Please design the seal between a drone's lift-off cover and the boom that passes through its wall.

All sizes are from the boom's axis. The boom is an eight-sided tube, 25 mm wide and 38 mm high, with corners cut by 7 mm and its eight edges rounded to a 4 mm radius. The cover's notch is open at the bottom, so that it can drop over the boom. It is 29 mm wide, its top edge lies 21 mm above the axis, and its upper corners have a 10 mm radius. A rubber trim runs underneath, with its top 21.5 mm below the axis.

Along the boom, a clamp's face lies 154 mm from the machine's centre. At the axis's height the cover's wall, 1.6 mm thick, stands between 162 and 163.6 mm; it leans outward by 3° going down.

Rain and spray hit it from outside, and the cover comes off often. Each machine needs four, so 240 a year.

The cover comes down from above, so the seal has to stay on the boom and let the notch slide over it. A block of closed-cell foam does this: it springs back after each opening and holds no water.

The outline copies the notch, 1 mm larger at the sides and top: 31 mm wide, reaching 22 mm above the axis, with 11 mm corner radii. About 3 mm of foam is thus squeezed to 2 mm. The bottom is flat and stands on the trim, which closes the notch's open end. If it ended at the trim's top, 21.5 mm below the axis, it would only touch, with no squeeze, and water could creep in under it. So it reaches 1 mm lower, to 22.5 mm below the axis, and the boom presses it on the trim: about 3.5 mm of foam under the boom is squeezed to 2.5 mm.

The hole fits the boom with 0.05 mm a side for glue. It is a closed ring, pushed on over the boom's end.

I cut it 10 mm thick. Set 0.2 mm off the clamp, it reaches just past the cover's outer face at the axis. At the bottom the leaning wall overhangs it by about 0.6 mm, and the other 1 mm of its edge still bears on foam. The laser cuts it straight from sheet.

CAD program (CadQuery, mm):

```python
"""Boom collar. The edge trim under it and the canopy's notch round it both squeeze it.

The boom's axis is z, and up is +y; the face toward the clamp is z = 0."""

import math
import cadquery as cq

SIDES = (1, -1)
TUBE_W, TUBE_H, TUBE_CORNER, TUBE_R = 25, 38, 7, 4
BOND = 0.1
ROOT_H = 22.5
TRIM_T = 1
NOTCH_PLAY, NOTCH_R = 2, 10
COLLAR_T, COLLAR_SQUEEZE = 10, 1  # foam that seals each notch


def octagon(width, height, across, along):
    x, y = width / 2, height / 2
    half = [(x, along - y), (x, y - along), (x - across, y), (across - x, y)]
    return [(s * a, s * b) for s in SIDES for a, b in half]


def tube(length, grow=0):
    """The boom's outline, grown all round, as a solid bar."""
    corner = TUBE_CORNER + grow * (2 - math.sqrt(2))
    return (
        cq.Workplane("XY")
        .polyline(octagon(TUBE_W + 2 * grow, TUBE_H + 2 * grow, corner, corner))
        .close()
        .extrude(length)
        .edges("|Z")
        .fillet(TUBE_R + grow)
    )


side = TUBE_W / 2 + NOTCH_PLAY + COLLAR_SQUEEZE
top = TUBE_H / 2 + NOTCH_PLAY + COLLAR_SQUEEZE
bottom = TRIM_T - ROOT_H - COLLAR_SQUEEZE

collar = (
    cq.Workplane("XY", origin=(0, bottom, 0))
    .box(2 * side, top - bottom, COLLAR_T, centered=(True, False, False))
    .edges("|Z and >Y")
    .fillet(NOTCH_R + COLLAR_SQUEEZE)
    .cut(tube(COLLAR_T, BOND / 2))
)

result = collar
```
